We need a clockwise propeller, seen from above, for a palm-sized quadcopter. Each aircraft has two, so that's 400,000 a year, plus spares.

It must lift 15 g at 20,500 rpm for no more than about 0.7 mN m, and 28 g at 28,000 rpm in bursts.

Heights are in mm from the motor's front face. The plain steel shaft is 1.0 in diameter and ends at 5.0. The pod round the motor ends at 0.9. At the blades' height, the nearest fixed part of the aircraft is 29.6 mm from the shaft's axis, and the next rotor's axis is 77 mm away.

Buyers change propellers with their fingers and without tools, but none may come off in flight. Expect knocks against walls and furniture.

Lift at little torque asks for a large, slow disc. Two blades reach 27.4 mm from the axis, which leaves about 2 mm to the nearest fixed part. They twist from 26° near the hub to 11° at the tip, because the tip moves faster through the air. The widest chord is 7.6 mm. Whether thrust and torque come out as asked has to be tested.

I mould it in PA6, which bends in a knock where a brittle plastic would snap. At 28,000 rpm a blade of about 0.1 g, with its centre near 14 mm, pulls with 12 N. Over some 2.2 mm² beside the hub that is under 6 MPa.

The hub is 3.3 mm across and takes in 3.9 mm of shaft. Three flats in the 1.1 mm bore leave 0.95 mm between them, so each crushes by 0.025 mm on the shaft. I estimate about 30 N to pull it off. The bore's floor stops the shaft and keeps the hub 0.2 mm above the pod.

The model, in CadQuery:

```python
"""Propeller B. z = 0 lies in the blades' plane, 4.3 above the motor's front face.

PROP_Z and MOTOR_FACE are heights above a level 6.5 below that face.
"""

import math
import cadquery as cq

DRAFT = 1
LEAD_IN = 0.3
SHAFT_OUT = 5
MOTOR_FACE = 6.5
PROP_Z, HUB_D, HUB_BOTTOM, HUB_TOP = 10.8, 3.3, -3.2, 2.8
HUB_BORE, HUB_FLATS, HUB_FLOOR = 1.1, 0.475, MOTOR_FACE + SHAFT_OUT - PROP_Z  # three flats grip the shaft, and the floor stops it
DIMPLE_D, DIMPLE_DEEP = 1, 0.8  # in the hub's top
BLADE_EDGE, BLADE_CAMBER = 0.36, 0.04
BLADE = [  # radius, width ahead, width behind, pitch angle, thickness
    (1, 1.1, 1.1, 32, 1.1), (4.3, 2.4, 2.3, 26, 0.95), (7.6, 3.6, 3.2, 21, 0.85), (10.9, 3.6, 3.6, 18, 0.8), (14.2, 3.3, 3.7, 16, 0.8),
    (17.5, 2.9, 3.5, 14, 0.75), (20.8, 2.5, 3.1, 13, 0.7), (24.1, 2.1, 2.5, 12, 0.7), (27.4, 1.3, 1.4, 11, 0.65)]


def camber_line(row):
    """Trailing edge, middle and leading edge of a blade's section."""
    radius, ahead, behind, pitch, thickness = row
    rise, middle = math.tan(math.radians(pitch)), (ahead - behind) / 2
    return (-behind, -behind * rise), (middle, middle * rise + BLADE_CAMBER * (ahead + behind)), (ahead, ahead * rise)


def blade_section(row):
    trail, middle, lead = camber_line(row)
    edge, thick = BLADE_EDGE / 2, row[4] / 2
    return (
        cq.Workplane("YZ", origin=(row[0], 0, 0))
        .moveTo(trail[0], trail[1] - edge)
        .threePointArc((middle[0], middle[1] - thick), (lead[0], lead[1] - edge))
        .lineTo(lead[0], lead[1] + edge)
        .threePointArc((middle[0], middle[1] + thick), (trail[0], trail[1] + edge))
        .close()
        .val()
    )


blade = cq.Workplane(obj=cq.Solid.makeLoft([blade_section(row) for row in BLADE])).mirror("YZ")

hub = (
    cq.Workplane("XY", origin=(0, 0, HUB_BOTTOM))
    .circle(HUB_D / 2)
    .extrude(HUB_TOP - HUB_BOTTOM, taper=0.6)
    .faces(">Z").edges().fillet(0.4)
)

flats = (
    cq.Workplane("XY", origin=(0, 0, HUB_BOTTOM))
    .polyline([
        (-2 * HUB_FLATS, 0),
        (HUB_FLATS, -HUB_FLATS * math.sqrt(3)),
        (HUB_FLATS, HUB_FLATS * math.sqrt(3)),
    ])
    .close()
    .extrude(HUB_FLOOR - HUB_BOTTOM)
)
bore = (
    cq.Workplane("XY", origin=(0, 0, HUB_BOTTOM))
    .circle(HUB_BORE / 2)
    .extrude(HUB_FLOOR - HUB_BOTTOM)
    .intersect(flats)
)
lead_in = (
    cq.Workplane("XY", origin=(0, 0, HUB_BOTTOM))
    .circle((HUB_BORE + LEAD_IN) / 2)
    .extrude(LEAD_IN, taper=45)
)
dimple = (
    cq.Workplane(cq.Plane((0, 0, HUB_TOP), (1, 0, 0), (0, 0, -1)))
    .circle(DIMPLE_D / 2)
    .extrude(DIMPLE_DEEP, taper=DRAFT)
)

result = (
    hub.union(blade)
    .union(blade.rotate((0, 0, 0), (0, 0, 1), 180))
    .cut(bore)
    .cut(lead_in)
    .cut(dimple)
)
```
